- One sheet of the stator core in a twelve-coil servo motor, with one coil wound in place on each tooth. 170,000 a year.
- Datum: the axis, with a tooth at 0°.
- Rotor inside: 64.6 mm across, fourteen magnet poles. It may drop 0.4 mm before mounting and must not touch. The field alternates at 204 Hz.
- Aluminium housing outside: 98.0 mm bore, which must grip the core and carry off its heat. Its side flutes have corners at (±47, ±28), R6, at their open end, and draft brings these in to (±46.5, ±27.5) at the core's far end. They are free for use; potting resin fills them once the core is in.
- End insulators: three 1.8 mm pegs at radius 45.7, at 0°, 150° and 210°.
- The whole core passes 12.3 N m to the housing, also when warm.
- Sheets must stack in line and be insulated from each other.

At 204 Hz eddy currents rule out plain steel, so the sheet is 0.5 mm M400-50A, phosphated against its neighbours. A progressive die suits the quantity.

- The 66 mm bore leaves a 0.7 mm gap, and 0.3 mm when the rotor has dropped.
- Teeth are 7 mm wide. The yoke behind the slots is 3.3 mm at its thinnest, close to half a tooth, since a tooth's flux splits both ways.
- Slot mouths are 3 mm wide, so the coils can be wound through them. The tips beside them are about 1.2 mm thick at the mouth.
- The 98.1 mm outside gives a 0.1 mm shrink fit. The aluminium grows away from it when warm, so four ears reach into the flutes and stop the core turning.
- Peg holes of 2 mm and a stacking notch lie behind teeth, where the yoke is deepest.

The part in FreeCAD (millimetres):

```python
"""Lamination."""

import FreeCAD as App
import Part
from FreeCAD import Vector
from math import cos, radians, sin, tan

DRAFT = 0.5  # default angle of lean(); no face of the sheet uses it
SEAT_D = 98
FLUTE_X = 47
FLUTE_Y = 28
FLUTE_R = 6
SLOTS = 12
SHEET_T = 0.5
SHRINK, STATOR_BORE_D = 0.1, 66  # heat takes back 0.06 of the shrink fit; the potting keys the core as well
EAR_INSET = 0.75  # of the ears from the flutes' mouths
TOOTH_W, TOOTH_IN, SLOT_BACK, SLOT_MOUTH, SLOT_R = 7, 34.4, 44.2, 3, 0.6
KEY_NOTCH_D = 2
TERMINAL_R = 45.7
PEG_ANGLES = (0, 150, 210)
PEG_HOLE_D = 2
HALF_SLOT = 180 / SLOTS


def polar(r, angle):
    return (r * cos(radians(angle)), r * sin(radians(angle)))


def lean(length, angle=DRAFT):
    return length * tan(radians(angle))


PEGS = [polar(TERMINAL_R, angle) for angle in PEG_ANGLES]


def beside_tooth(out, across):
    """A point given along and across the tooth below a slot, in that slot's frame."""
    c, s = polar(1, HALF_SLOT)
    return (out * c + across * s, across * c - out * s)


def slot_line(inset=0.0):
    """Round one slot about +X, that far off the steel: from the mouth along a tooth's tip and flank to the back, and out again."""
    tip = beside_tooth(TOOTH_IN, TOOTH_W / 2)[0] + inset
    x, y = beside_tooth(SLOT_BACK - inset, TOOTH_W / 2 + inset)
    side = [(tip, -SLOT_MOUTH / 2), (tip, y + lean(x - tip, HALF_SLOT)), (x, y)]
    return [*side, ((SLOT_BACK - inset) / cos(radians(HALF_SLOT)), 0), *[(x, -y) for x, y in side[::-1]]]


def slot_corners():
    """One slot as (x, y, corner radius), run on into the bore."""
    lip, *rounded, other_lip = slot_line()
    bore = STATOR_BORE_D / 2 - 2
    return [(bore, lip[1], 0), (*lip, 0), *[(*corner, SLOT_R) for corner in rounded], (*other_lip, 0), (bore, other_lip[1], 0)]


def slots():
    corners = slot_corners()
    points = [Vector(x, y, 0) for x, y, r in corners]
    one = Part.Face(Part.makePolygon(points + points[:1])).extrude(Vector(0, 0, SHEET_T))
    middles = [Vector(x, y, SHEET_T / 2) for x, y, r in corners if r]
    edges = [e for e in one.Edges if any(e.CenterOfMass.distanceToPoint(m) < 0.001 for m in middles)]
    one = one.makeFillet(SLOT_R, edges)
    return [one.rotated(Vector(0, 0, 0), Vector(0, 0, 1), HALF_SLOT + i * 360 / SLOTS) for i in range(SLOTS)]


def core_outline():
    """Four ears lie in the housing's side flutes: they clock the stator and back up its shrink fit."""
    blank = Part.makeCylinder((SEAT_D + SHRINK) / 2, SHEET_T)
    x, y = FLUTE_X - EAR_INSET, FLUTE_Y - EAR_INSET
    ears = Part.makeBox(2 * x, 2 * y, SHEET_T, Vector(-x, -y, 0))
    upright = [e for e in ears.Edges if abs(e.CenterOfMass.z - SHEET_T / 2) < 0.001]
    ears = ears.makeFillet(FLUTE_R - EAR_INSET, upright)
    return blank.fuse(ears).removeSplitter()


# Non-oriented electrical steel M400-50A to EN 10106
lamination = core_outline()
lamination = lamination.cut(Part.makeCylinder(STATOR_BORE_D / 2, SHEET_T))
lamination = lamination.cut(slots())
# The notch keeps the sheets in line on the stacking jig
lamination = lamination.cut(Part.makeCylinder(KEY_NOTCH_D / 2, SHEET_T, Vector(0, -SEAT_D / 2, 0)))
# Holes for the end insulators' pegs
lamination = lamination.cut([Part.makeCylinder(PEG_HOLE_D / 2, SHEET_T, Vector(x, y, 0)) for x, y in PEGS])

result = lamination.removeSplitter()
Part.show(result)
```
